We need a seat for the battery of an indoor delivery robot, 200 a year. The pack is 170 wide, 130 front to back and 105 high, weighs 3.8 kg and has edges rounded to 4 mm.

Take the middle of the pack's footprint, on top of the steel chassis plate, as datum. The plate has two M5 threads at 101 mm left and right, 36 mm towards the rear. A hold-down strap, 36 mm wide, comes over the pack at that same line; its legs stand 2 mm off the pack's left and right sides, and its flat feet end 111 mm out and use the same two screws. Foam pads 3 mm thick will take up the pack's scatter at front and back.

The seat must stop the pack sliding forwards or backwards when the robot brakes at 1 m/s². It goes in through a rear opening 238 mm wide. Expect the odd drip.

The strap already holds the pack down and sideways, so the tray only has to stop it at front and back. A flat floor with two folded lips does that. I laser-cut it from 1.9 mm mild steel and fold it twice; at 200 a year it needs no tool of its own. Powder coat deals with the drips.

The lips stand 134 mm apart inside. That leaves 2 mm on each side of the pack, which squeezes a 3 mm pad enough to grip. They rise 22 mm from the underside, ample against 3.8 N of braking force. The inside bend radius is 1.9 mm, so the pack's 4 mm edges clear it.

The floor is as wide as the pack, 170 mm, and open left and right for the strap's legs. Only a 36 mm strip runs on to 111 mm each way, under the strap's feet, with 5.5 mm holes at 101. One pair of screws then holds both tray and strap. At 222 mm overall it passes the 238 mm opening.

CAD program (OpenSCAD, mm):

```openscad
// Battery tray.

$fn = 96;

SHEET = 1.9;
CLEAR_5 = 5.5;
BATTERY = [170, 130, 105];
BATTERY_PLAY = 2;
STRAP_WIDTH = 36;
STRAP_SCREW_X = 101;
STRAP_END = 111;
TRAY_LIP = 22;
STRAP_V = 36;  // from the pack's middle towards the rear: the line of the strap and its two screws
eps = 0.01;

// A channel outline with its lower corners rounded about the centres of the bends.
module trough(r, top) {
    bend_y = BATTERY[1] / 2 + BATTERY_PLAY - SHEET;
    bend_z = 2 * SHEET;
    hull() {
        for (y = [-bend_y, bend_y])
            translate([y, bend_z]) circle(r);
        translate([-bend_y - r, bend_z])
            square([2 * (bend_y + r), top - bend_z]);
    }
}

// The section of bent sheet; every inside radius is one thickness.
module tray_section() {
    difference() {
        trough(2 * SHEET, TRAY_LIP);
        trough(SHEET, TRAY_LIP + eps);
    }
}

difference() {
    union() {
        rotate([90, 0, 90])
            linear_extrude(BATTERY[0], center = true)
                tray_section();
        translate([-STRAP_END, STRAP_V - STRAP_WIDTH / 2, 0])
            cube([2 * STRAP_END, STRAP_WIDTH, SHEET]);
    }
    for (x = [-STRAP_SCREW_X, STRAP_SCREW_X])
        translate([x, STRAP_V, -eps])
            cylinder(d = CLEAR_5, h = SHEET + 2 * eps);
}
```
